One piece must join wheel, reducer and motor to an axle housing. z = 0 is the housing's end face, outwards positive; diameters in mm.

- Housing: bore 140, eight M10 threads on 166.
- Stator: 120, z = −32 to 0, bonded; windings 112, 6 longer each end.
- Motor cover: spigot 120 at z = −48, four M4 screws on 129.
- Rotor bearing: 42 × 12, z = 8 to 20, bonded.
- Reducer: 100, face at z = 30, changed from the wheel's side. Six M5 screws on 90 reach 10 past its face; three 10 mm dowels on 72 stand out 12.
- Wheel bearings: bore 120, z = 34 to 63 and 77 to 106, then an M120 × 2 nut, 20 wide. Seal on 135, z = 21 to 33. The wheel's hub, 214 across, turns from z = 20 outwards.

Wheel load is 29 kN at z = 80; torque peaks at 400 N m. 480 a year.

The piece is a can, a flange and a hollow stub in line, so it is sand cast in ductile iron round a core and turned from both ends. Solid bar would mostly become chips.

The reducer sets the stub's size. With 120 outside and 100 inside, stress at the inner wheel bearing is 29,000 × 46 / 87,800 = 15 MPa.

The 190 mm flange is 18 mm thick, with its M10 heads sunk 11 mm; a 15 mm pilot centres it in the housing. A 22 mm web separates motor and reducer, and holds the rotor bearing and the reducer's threads.

The 100 mm bore alone centres the reducer. The dowel holes are 10.1 mm, so the dowels take torque without fighting the bore. The M5 threads are cut from the wheel's side, 14 mm deep, so a reducer comes out without opening the motor.

The part in build123d (millimetres):

```python
"""Spindle. Motor can on one side of its flange, hollow stub axle for the reducer and the hub on the other."""

import math
from collections import namedtuple
from build123d import *

HOUSING_BORE = 140
HOUSING_HALF = 110
SLIP = 0.05
TAPER = (120, 165, 29, 23)  # bearing 32924: bore, outside, width, width of the cup
BALL = (20, 42, 12)  # bearing 6004
BALL_SEAT = BALL[1] + 0.03
STUB_D = TAPER[0] - SLIP
SEAL, LOCKNUT = (135, 165, 12), (120, 155, 20)  # DIN 3760 lip seal; KM24 nut, M120 x 2
STATOR = (120, 74, 32, 6)
REDUCER = (100, 96)
CAN_AT = 62
BALL_AT = (54, 118)
REDUCER_AT = 140
TAPER_AT = (144, 187)
LOCKNUT_AT = 216
FLANGE_T = 18
SHIELD_BORE = 36
SHIELD_THREAD = 10
BoltCircle = namedtuple("BoltCircle", "d count thread start")
FLANGE_BOLTS, REDUCER_BOLTS, SHIELD_BOLTS = BoltCircle(166, 8, 10, 22.5), BoltCircle(90, 6, 5, 0), BoltCircle(129, 4, 4, 45)
REDUCER_DOWELS = BoltCircle(72, 3, 10, 30)
REDUCER_DOWEL_PLAY = 2 * SLIP
REDUCER_THREAD = 14
PITCH = {3: 0.5, 4: 0.7, 5: 0.8, 6: 1, 8: 1.25, 10: 1.5, 12: 1.75, 16: 2, 20: 2.5, 24: 3}
CLEAR = {3: 3.4, 4: 4.5, 5: 5.5, 6: 6.6, 8: 9, 10: 11, 12: 13.5}
COUNTERBORE = {8: 15, 10: 18, 12: 20}


def polar(r, angle):
    return r * math.cos(math.radians(angle)), r * math.sin(math.radians(angle))


def bolts(circle):
    return [polar(circle.d / 2, circle.start + 360 * k / circle.count) for k in range(circle.count)]


def corners_of(profile):
    """(radius, z) round a turned section that is given as (diameter, z) or (diameter, z, chamfer)."""
    points = [Vector(p[0] / 2, p[1]) for p in profile]
    out = []
    for k, p in enumerate(points):
        neighbours = (points[k - 1], points[(k + 1) % len(points)])
        out += [p + (q - p).normalized() * profile[k][2] for q in neighbours] if len(profile[k]) > 2 else [p]
    return [(p.X, p.Y) for p in out]


def half_section(profile):
    with BuildSketch(Plane.XZ) as half:
        Polygon(*corners_of(profile), align=None)
    return half.sketch


def sink_tool(profile, spots, plane):
    """Takes a turned shape out of the piece at each spot of the plane."""
    tool = Solid.revolve(half_section(profile).face(), 360, Axis.Z)
    add([tool.moved(plane.location * Pos(*spot)) for spot in spots], mode=Mode.SUBTRACT)


def drilled(spots, d, depth, plane):
    sink_tool([(0, 0), (d, 0), (d, -depth), (0, -depth)], spots, plane)


def tapped(spots, d, depth, plane):
    """Blind threads; the tap drill goes three pitches deeper and ends in its point."""
    core, deep = round(d - PITCH[d], 1), depth + 3 * PITCH[d]
    sink_tool([(0, 0), (d, 0), (d, -depth), (core, -depth), (core, -deep), (0, -deep - 0.3 * core)], spots, plane)


def counterbored(spots, d, depth, plane):
    sink_tool([(0, 0), (COUNTERBORE[d], 0), (COUNTERBORE[d], -d - 1), (CLEAR[d], -d - 1), (CLEAR[d], -depth), (0, -depth)], spots, plane)


def top(z):
    return Plane.XY.offset(z)


def under(z):
    """The plane at z seen from below: x runs the other way."""
    return Plane((0, 0, z), x_dir=(-1, 0, 0), z_dir=(0, 0, -1))


CAN_L, WEB_AT, SEAT_AT = HOUSING_HALF - CAN_AT, REDUCER_AT - HOUSING_HALF, BALL_AT[1] - HOUSING_HALF
JOURNAL_AT, THREAD_AT = TAPER_AT[0] - HOUSING_HALF, LOCKNUT_AT - HOUSING_HALF
SPINDLE_L, SPINDLE_FLANGE, RELIEF = THREAD_AT + LOCKNUT[2] + 2, 190, (116, 5)
SPINDLE = [
    (STATOR[0], -CAN_L, 0.8), (HOUSING_BORE - 2, -CAN_L, 0.5), (HOUSING_BORE - 2, -17), (HOUSING_BORE - SLIP, -15), (HOUSING_BORE - SLIP, 0),
    (SPINDLE_FLANGE, 0, 1), (SPINDLE_FLANGE, FLANGE_T, 1), (SEAL[0], FLANGE_T), (SEAL[0], JOURNAL_AT, 1), (STUB_D, JOURNAL_AT),
    (STUB_D, THREAD_AT - RELIEF[1]), (RELIEF[0], THREAD_AT - RELIEF[1]), (RELIEF[0], THREAD_AT), (STUB_D, THREAD_AT), (STUB_D, SPINDLE_L, 1.5),
    (REDUCER[0], SPINDLE_L, 1), (REDUCER[0], WEB_AT), (SHIELD_BORE, WEB_AT), (SHIELD_BORE, SEAT_AT + BALL[2]), (BALL_SEAT, SEAT_AT + BALL[2]), (BALL_SEAT, SEAT_AT, 0.5),
    (STATOR[0] - 6, SEAT_AT), (STATOR[0] - 6, 0), (STATOR[0], 0)]

with BuildPart() as spindle:
    revolve(half_section(SPINDLE), Axis.Z)
    counterbored(bolts(FLANGE_BOLTS), FLANGE_BOLTS.thread, FLANGE_T, top(FLANGE_T))
    drilled(bolts(REDUCER_BOLTS), REDUCER_BOLTS.thread, REDUCER_THREAD, top(WEB_AT))
    drilled(bolts(REDUCER_BOLTS), CLEAR[REDUCER_BOLTS.thread], WEB_AT - SEAT_AT - REDUCER_THREAD, under(SEAT_AT))
    drilled(bolts(REDUCER_DOWELS), REDUCER_DOWELS.thread + REDUCER_DOWEL_PLAY, WEB_AT - SEAT_AT, top(WEB_AT))
    tapped(bolts(SHIELD_BOLTS), SHIELD_BOLTS.thread, SHIELD_THREAD, under(-CAN_L))

result = spindle.part
```
